Under each pole a rocker with two equal arms of 90 mm turns the mechanism's downward push into the contact's upward push. It consists of two 6 mm cheeks of S355 and the hub between them, which is your part.

Everything is symmetrical about the rocker's middle plane. The cheeks have 24 mm holes, and their inner faces must stand 12.6 mm apart, since eyes 12 mm wide work between them at both ends. The hub carries a thin wrapped bush, 16 mm bore, 18 mm outside and 25 mm long, that turns on a fixed pin. The frame's ribs leave 26 mm between their faces.

Each arm's end sees 3.1 kN in the same direction, so the pivot takes 6.2 kN. It swings through 8.6 degrees, 10,000 times, with little attention and in air that may be damp. Plan for 4,500 a year: three in every breaker.

Two things matter: the cheeks' spacing, and a true bore for a thin bush.

The hub is turned from S355 bar, the same steel as the cheeks, to which it is welded. A 30 mm collar in the middle is 12.6 mm long and sets their spacing, so the 12 mm eyes keep 0.3 mm on each side. On both sides of it a 23.8 mm spigot enters the cheek's 24 mm hole, and the shoulder holds the cheek square.

The hub is 25 mm long. That supports the whole bush, stands 0.2 mm beyond each cheek and leaves 0.5 mm to each rib. Over the bush's full length the pressure is 6,200 / (16 × 25) = 15.5 MPa. That is modest even for the breaker's quick swing: with the arm's end at 1.1 m/s, the bush rubs at only 1.1 × 8 / 90 = 0.1 m/s.

Between bush and weld the spigot's wall is only 2.9 mm, so welding distorts it. The 18 mm bore is therefore finished after the cheeks are on. Before that, the weld round each spigot's end is dressed flush with the hub's end: the cheek's outer face is only 0.7 mm from the rib, and a raised bead would foul it. Zinc plating follows, with the bore masked to keep the press fit.

The part in CadQuery (millimetres):

```python
"""Rocker hub."""

import cadquery as cq

LEAD_IN, WELD_PLAY = 0.5, 0.2
FORK = 12.6
PIVOT_D = 16
PIVOT_BUSH = (PIVOT_D, 18, 25)
SPIGOT_D = 24


def hub_body(bore, seat, collar, length):
    """A hub whose collar parts two cheeks."""
    spigot = seat - WELD_PLAY
    return (
        cq.Workplane("YZ", origin=(-length / 2, 0, 0))
        .circle(spigot / 2)
        .extrude(length)
        .union(cq.Workplane("YZ", origin=(-FORK / 2, 0, 0)).circle(collar / 2).extrude(FORK))
        .faces(">X")
        .workplane(origin=(0, 0, 0))
        .hole(bore)
        .faces("<X or >X")
        .edges()
        .chamfer(LEAD_IN)
    )


hub = hub_body(PIVOT_BUSH[1], SPIGOT_D, SPIGOT_D + 6, PIVOT_BUSH[2])

result = hub
```
